- Job: carry one end of an 8 kg filter cassette while it slides in and out, lift it when it is unclamped, and limit how far its gasket is squeezed when it is clamped.
- Datum: deck top z = 0; y = 0 on the guide plate at the end of the room; x = 0 at mid-width.
- Cassette end face at y = 29. Its 15 mm foam gasket, on the underside, begins at y = 41. Squeeze at most 5 mm; when lifted, the gasket clears the deck by 3 mm.
- Two M8 studs stand at x = ±190, y = 13. Each has a coil spring, 13 mm outside, from z = 1 to 46 when clamped, pushing up with about 69 N. A nut on each stud limits the rise.
- Side flanges of the guide: inner faces at x = ±234, reaching to y = 25.5.
- Room between the cabinet's sides: x = ±258.5.
- 1,000 a year; dusty, with sliding contact.

Slide, lift and stop can all come from one folded section, so this is a rail of 1.5 mm galvanised sheet with three bends. Zinc suits a face on which a steel frame slides; paint would scrape off.

The top flange lies on the springs at z = 46 and has 9 mm holes for the studs. It is cut back to 467 mm, so it runs between the guide's flanges with 0.5 mm of play at each end. Below it, the web passes in front of those flanges.

The lip carries the cassette 10 mm above the deck when clamped: 15 mm of gasket less 5. It ends at y = 38, 3 mm short of the foam. Its edge turns down into a 10 mm toe that stands on the deck, so the clamp can't crush the gasket further.

A rise of 8 mm brings the lip to 18 mm and the gasket 3 mm clear. The lip is 500 mm long, to support the cassette across nearly the whole room.

The part in CadQuery (millimetres):

```python
"""Runner, as clamped.

x = 0 is mid-width and z = 0 the deck top, but y = 0 is the back of the web, 26 mm from the guide plate.
WALL_Y, RUNNER_Y and STUD_Y count from 6 mm behind the face of that plate.
"""

import cadquery as cq

T = 1.5
STOUT = 2
STUD_FLANGE = 1
M8_HOLE = 9
DECK = 245
WALL_Y = 2 * STOUT
GASKET = 15
SQUEEZE = 5
RUNNER_L = 500
RUNNER_Y = 32
RUNNER_LIP = 12
STUD_X = 190
STUD_Y = 19
RUNNER_SPRING_L = 45
GUIDE_X = 236
CASSETTE_Z = DECK + GASKET - SQUEEZE

top, lip = STUD_FLANGE + RUNNER_SPRING_L + T, CASSETTE_Z - DECK
back = WALL_Y + 4 - RUNNER_Y

part = (
    cq.Workplane("YZ")
    .polyline([
        (back, top), (T, top), (T, lip), (RUNNER_LIP, lip), (RUNNER_LIP, 0),
        (RUNNER_LIP - T, 0), (RUNNER_LIP - T, lip - T), (0, lip - T), (0, top - T), (back, top - T),
    ])
    .close()
    .extrude(RUNNER_L / 2, both=True)
)

# the bends: 2 * T outside, T inside
for y, z, radius in [
    (T, top, 2 * T), (0, top - T, T),
    (0, lip - T, 2 * T), (T, lip, T),
    (RUNNER_LIP, lip, 2 * T), (RUNNER_LIP - T, lip - T, T),
]:
    part = part.edges(cq.selectors.NearestToPointSelector((0, y, z))).fillet(radius)

# its top flange runs in the guide
part = part.cut(
    cq.Workplane("XY", origin=(0, 0, top - 2 * T))
    .rarray(2 * (GUIDE_X - STOUT - 0.5 + 20), 1, 2, 1)
    .box(40, 60, 10, centered=(True, True, False))
)

part = part.cut(
    cq.Workplane("XY")
    .pushPoints([(x, STUD_Y - RUNNER_Y) for x in (-STUD_X, STUD_X)])
    .circle(M8_HOLE / 2)
    .extrude(top + T)
)

result = part
```
